This plate carries the cutting and pressing tip of a tape laying head. Points are (a, b): a down the tape's line, b square out of it. Depths run forward from the plate's rear face.
- Root: rests on a block from a = -35 to -11, with 4 mm pins at (-17, -14) and (-17, -60).
- Tip block: on the front, with 3 mm pins at (141.5, -34) and (131, -22).
- A muscle on a 6 mm pin at (-40, -34) pulls toward the tip with up to 360 N, 19.5 mm deep. Its 7 mm air port reaches into the plate at (-23, -34), and the tube goes on through.
- The cutter's 16 mm roller moves within the plate from (68.4, -55.4) to (62.1, -53.2), onto a wedge that passes 270 N to the plate. The wedge is 14 mm long and slides 6 mm. Its screw, with a 6 mm journal, enters the lower edge at (55.4, -78.2), at 105° to a.
- Cranks swing 8.7 mm deep; a screw head at (108, -34) reaches 1.7 mm further in.
- Three M5 screws hold the root and two M4 the tip block. The plate also carries three cover posts, the tape guide, the liner's guide and turning roller, the cutter's home sensor and the index of the wedge's screw, at the places in the program.
- 100 a year.

The muscle pulls beside the plate and bends it sideways, so thickness counts most. The cranks leave 8.7 mm; I use 8 mm of 6061 tooling plate, with 0.7 mm to spare. The pull then acts 15.5 mm from the plate's middle: 360 × 15.5 = 5.6 N m. Above the roller's slot at least 30 mm of plate is left, which gives 5,580 / (30 × 8²/6) = 17 MPa.

For the same reason the only large openings behind the muscle are a window for the far crank pin's screw and, at the root, a 10 mm hole for the muscle's air port. The roller's slot stops it as the cutter opens. The wedge slides along the wall of its own slot, so the blow goes straight into the plate, and that slot's far end stops it one way.

Holes are reamed for the root's pins and the muscle's pin. The tip's pins get one hole and one slot, so a small error in spacing does no harm.

CAD program (CadQuery, mm):

```python
"""Nose spine. Solid behind the muscle, which pulls beside it and would bend it sideways."""

import math
import cadquery as cq

SLOPE = 60


def polar(centre, radius, angle):
    return centre[0] + radius * math.cos(math.radians(angle)), centre[1] + radius * math.sin(math.radians(angle))


def relative(point, origin):
    return point[0] - origin[0], point[1] - origin[1]


def grid(us, vs):
    return [(u, v) for u in us for v in vs]


CLEAR = {2.5: 2.9, 3: 3.4, 4: 4.5, 5: 5.5, 6: 6.6}
LEAD_IN = 0.3
DOWEL_SLOT = 1  # of two dowels one locates, and the other only clocks, in a slot so much longer than it is wide
NOSE_LOW = lambda a: -93 + a * math.tan(math.radians(SLOPE - 45))  # the lower edge runs at 15 degrees to a: on the head a slopes 60 degrees, and this edge 45
SPINE_T = 8
ROOT_A = -35
ROOT_SCREWS, ROOT_DOWELS = [(-27, b) for b in (-12, -58, -74)], [(-17, -14), (-17, -60)]
AIR_WAY = (-23, -34)
COVER_POSTS = [(-25.5, -92.5), (100, -18), (114, -57.5)]
GUIDE_A, GUIDE_SCREWS = (-11.5, 54, 81), [(12.5, -6), (45, -6)]
LINER_GUIDE_A = -18
LINER_GUIDE_SCREWS = (12, 32)
TURN = (128, -53)
PAD_SCREWS, PAD_DOWELS = [(134, -35), (139.5, -22)], [(141.5, -34), (131, -22)]
CROSS_D = 6
PIVOT = (91, 21.7)
CUT = -4.73  # the edge comes down to the liner
MUSCLE_B, ANCHOR_A, CRANK_A = -34, -40, 108
STOP_ROLLER = (5, 16, 5)
HOME_SENSOR = (81, -35)
ADJUST_A, ADJUST_TURN = 55.4, 90 + SLOPE - 45  # where the thumb screw enters the spine's edge, and its heading
ADJUST_JOURNAL = 6
ADJUST_BORE_L = 7
WEDGE_AT = 17
WEDGE_L = 14
WEDGE_BACK = 4
WEDGE_THIN = 3.6
WEDGE_ANGLE = 12
WEDGE_TRAVEL = (-4, 2)  # further toward the knob, which lifts the blade, since the cutter gives under the muscle's pull
INDEX_SCREWS = grid((-7.5, 7.5), (4.5,))

ORIGIN = (0, 0)


def outline(*corners):
    """A closed outline through (u, v) or (u, v, radius)."""
    points = [c[:2] for c in corners]
    sketch = cq.Sketch().polygon(points + points[:1])
    for corner in corners:
        if len(corner) > 2:
            nearest = cq.selectors.NearestToPointSelector((*corner[:2], 0))
            sketch = sketch.reset().vertices(nearest).fillet(corner[2])
    return sketch.reset()


def slab(sketch, thickness):
    """Extrudes an outline up from the ground plane."""
    return cq.Workplane("XY").placeSketch(sketch).extrude(thickness)


def rounded(u, v, radius):
    return outline((u[0], v[0], radius), (u[1], v[0], radius), (u[1], v[1], radius), (u[0], v[1], radius))


ADJUST_AT = (ADJUST_A, NOSE_LOW(ADJUST_A))
ADJUSTER = cq.Plane((*ADJUST_AT, SPINE_T / 2), (0, 0, 1), (*polar(ORIGIN, -1, ADJUST_TURN), 0))  # Z points out of the spine's edge
LOWER_EDGE = cq.Plane((LINER_GUIDE_A, NOSE_LOW(LINER_GUIDE_A), 0), (*polar(ORIGIN, 1, SLOPE - 45), 0), (0, 0, 1))  # X runs along the nose's lower edge


def swung(point, angle, pivot=PIVOT):
    """Where a point of the cutter, or of another lever, comes to lie."""
    u, v = relative(point, pivot)
    return polar(pivot, math.hypot(u, v), math.degrees(math.atan2(v, u)) + angle)


def by_adjuster(across, along, *radius):
    """A point so far beside the thumb screw's axis, and so far in from the spine's edge."""
    return *polar(polar(ADJUST_AT, along, ADJUST_TURN), across, ADJUST_TURN - 90), *radius


WEDGE_RISE = WEDGE_L * math.tan(math.radians(WEDGE_ANGLE))
LANDING = polar(by_adjuster(WEDGE_THIN + WEDGE_RISE / 2, WEDGE_AT + WEDGE_L / 2), STOP_ROLLER[1] / 2, ADJUST_TURN - 90 - WEDGE_ANGLE)  # the stop roller's centre in the cut
STOP_PIN = swung(LANDING, -CUT)


def liner_guide_screws():
    return [LOWER_EDGE.toWorldCoords((u, 5, 0)).toTuple()[:2] for u in LINER_GUIDE_SCREWS]


t = SPINE_T
back, near, far, r = -WEDGE_BACK, ADJUST_BORE_L, WEDGE_AT + WEDGE_L + WEDGE_TRAVEL[1], 2.1
way = [(back - 2.2, near, r), (back - 2.2, near + 4, r), (back, near + 6), (back, far - 4), (back - 2, far - 2, r), (back - 2, far + 2, r), (back + 2, far + 2, r), (0, far), (10, far, r), (14, 22), (6.2, near, r)]
room, spare = STOP_ROLLER[1] / 2 + 1, -math.degrees(1 / math.dist(STOP_PIN, PIVOT))

opened = swung(STOP_PIN, spare)
du, dv = relative(opened, LANDING)
roller_way = (
    cq.Workplane("XY")
    .center(LANDING[0] + du / 2, LANDING[1] + dv / 2)
    .slot2D(math.hypot(du, dv) + 2 * room, 2 * room, math.degrees(math.atan2(dv, du)))
    .extrude(t)
)

spine = slab(outline((ROOT_A, -1.5, 2), (ROOT_A, MUSCLE_B + 14, 6), (ANCHOR_A - 6.5, MUSCLE_B + 6, 5), (ANCHOR_A - 6.5, MUSCLE_B - 6, 5), (ROOT_A, MUSCLE_B - 14, 6), (ROOT_A, NOSE_LOW(ROOT_A), 4),
                     (134, NOSE_LOW(134), 4), (146, -44, 4), (146, -14, 2), (62, -14, 6), (GUIDE_A[1], -1.5, 2)), t)
spine = (
    spine
    .cut(slab(outline(*[by_adjuster(*p) for p in way]), t))  # the wedge slides on its wall, and its far end stops it
    .cut(roller_way)  # its end stops the roller as the cutter opens
    .cut(slab(rounded((CRANK_A - 10, CRANK_A + 5), (MUSCLE_B - 7, MUSCLE_B + 5), 4), t))  # for the crank pin's screw
)

# a reamed hole for the first pad dowel, and for the second a slot that points at it
pad_hole, pad_slot = PAD_DOWELS
u, v = relative(pad_hole, pad_slot)
spine = (
    spine.faces(">Z").workplane(origin=(0, 0, 0))
    .pushPoints(ROOT_SCREWS).hole(CLEAR[5])
    .pushPoints(PAD_SCREWS + COVER_POSTS).hole(CLEAR[4])
    .pushPoints(GUIDE_SCREWS + [TURN]).hole(4)
    .pushPoints(liner_guide_screws() + [by_adjuster(*p) for p in INDEX_SCREWS]).hole(3)
    .pushPoints(ROOT_DOWELS).hole(4)
    .pushPoints([(ANCHOR_A, MUSCLE_B)]).hole(CROSS_D)
    .pushPoints([pad_hole]).hole(3)
    .pushPoints([pad_slot]).slot2D(DOWEL_SLOT + 3, 3, math.degrees(math.atan2(v, u))).cutBlind(-t)
    .pushPoints([HOME_SENSOR]).hole(5)
    .pushPoints([AIR_WAY]).hole(10)
)

# a lead-in at each open end of the holes for dowels and pins
pins = ROOT_DOWELS + PAD_DOWELS + [(ANCHOR_A, MUSCLE_B)]
spine = (
    spine.faces("|Z").edges()
    .filter(lambda e: any(math.dist(e.Center().toTuple()[:2], p) < 2 for p in pins))
    .chamfer(LEAD_IN)
)

spine = (
    spine.copyWorkplane(cq.Workplane(ADJUSTER))
    .pushPoints([(0, 0)])
    .cskHole(ADJUST_JOURNAL, ADJUST_JOURNAL + 2 * LEAD_IN, 90, ADJUST_BORE_L)
)

result = spine
```
